- Closes the charging and card opening in a drone's side against dust. The user opens it with a fingernail and mustn't lose it.
- Datum: centre of the opening on the outer face. The opening is 28.4 wide and 6.7 high, corners 1.2 mm, in a wall about 1.2 mm thick. Toward the belly the wall curves inward, by 0.3 mm at the opening's lower edge and by 0.5 mm at 0.8 mm below it.
- A circuit board's edge stands 1.8 mm behind the outer face.
- Above the opening, on the centre line, is a slot 2.4 mm wide, the middle one of five vents. It starts 4.95 mm above the datum and stays open at the top until the upper body is fitted, which leaves it 9.8 mm high.
- When open, the cover must move aside for a plug with a 12.35 x 6.5 mm grip.
- 300,000 a year; 0 to 40 °C.

The cover has to grip, bend and stay attached, so one moulding in TPE does all three.

A hollow plug 1.2 mm deep enters the opening and stops short of the board. It is 0.2 mm oversize on each side, and its 1.2 mm rim can give because the middle is cored out. The flap outside is 1 mm thick and 30 x 11.9 mm. It overlaps the opening by 0.8 mm at the sides and below, and reaches higher above to cover the strap's root. At its lower edge the wall curves away and leaves 0.5 mm behind the flap for a fingernail.

The strap is 2 x 1.2 mm, so it slides in the 2.4 mm slot. It ends in a T-head 7 mm wide that can't pass the slot crosswise. It needn't: the head drops in from above before the upper body closes the slot. A head 1.6 mm thick would slip out once it turned a quarter, for the slot is 9.8 mm high and 2.4 mm wide, or 2.7 mm at its top. So the head is 3.6 mm both high and long. However it turns or folds, it is 0.9 mm thicker than the slot's widest place, and would have to be squeezed by a quarter to come out. Inside, it leaves 5.1 mm below it for the sockets on their board and 1.7 mm above it for parts under the next board. With 9 mm of strap the cover comes out nearly 8 mm and then swings clear of the plug. The mould needs two slides, which meet on the strap's centre line, because the head stands out above and below the strap. The gate is on the head, so that this thickest part packs out.

The part in build123d (millimetres):

```python
"""Port cover. Its flap lies on z = 0; the plug and the strap with its T-head point down.

The origin is the opening's centre. On the drone, y points up and z outward; PORT_Z and PORT_TAIL_Z are heights on the drone.
"""

import math
from build123d import *

DRAFT = 0.6
PLAY = 0.1
CUT = Mode.SUBTRACT
PORT_HALF = 14.2
PORT_Z = (6.9, 13.6)  # takes a USB-C plug's 12.35 x 6.5 grip beside a microSD card
PORT_TAIL_Z, PORT_STRAP, PORT_TEE = 16, (2, 1.2, 9), (7, 3.6)  # the cover's strap hangs in the middle vent, which is up to 2.7 wide


def rounded_outline(corners):
    """A face through corners (x, y, radius)."""
    with BuildSketch() as outline:
        Polygon(*[c[:2] for c in corners], align=None)
        for x, y, r in corners:
            if r > 0:
                fillet(outline.vertices().sort_by_distance((x, y, 0))[0], r)
    face = outline.sketch.face()
    return face if face.normal_at().Z > 0 else -face


def oblong(x0, x1, y0, y1, r=0, r1=None):
    """A rectangle with corners r at x0 and r1 at x1."""
    r1 = r if r1 is None else r1
    return rounded_outline([(x0, y0, r), (x1, y0, r1), (x1, y1, r1), (x0, y1, r)])


def pad(x0, x1, y0, y1, z0, z1, r=0, draft=DRAFT, mode=Mode.ADD, plane=Plane.XY):
    """A block or pocket that has its sizes at z0 and narrows toward z1."""
    (x0, x1), (y0, y1) = sorted((x0, x1)), sorted((y0, y1))
    if draft < 0:
        e = abs(z1 - z0) * math.tan(math.radians(-draft))
        return pad(x0 - e, x1 + e, y0 - e, y1 + e, z1, z0, r and r + e, -draft, mode, plane)
    face = plane.offset(z0) * oblong(x0, x1, y0, y1, r)
    return extrude(face if z1 > z0 else -face, abs(z1 - z0), taper=draft, mode=mode)


middle, grip = sum(PORT_Z) / 2, 2 * PLAY
high, tail, (wide, thick, long) = PORT_Z[1] - middle, PORT_TAIL_Z - middle, PORT_STRAP
with BuildPart() as cover:
    pad(-PORT_HALF - 0.8, PORT_HALF + 0.8, -high - 0.8, high + 4.4, 0, 1, 2, 5)
    pad(-PORT_HALF - grip, PORT_HALF + grip, -high - grip, high + grip, 0, -1.2, 1.2 + grip, 0)
    pad(1 - PORT_HALF, PORT_HALF - 1, 1 - high, high - 1, 0, -1.2, 0.5, 0, CUT)
    pad(-wide / 2, wide / 2, tail - thick / 2, tail + thick / 2, 0, -long, draft=0)
    top = tail + thick / 2 + 0.7  # most of the head hangs below the strap, clear of the board above
    pad(-PORT_TEE[0] / 2, PORT_TEE[0] / 2, top - PORT_TEE[1], top, -long, -long - PORT_TEE[1], draft=0)  # as high as long, so that it can't pass the vent turned

result = cover.part
```
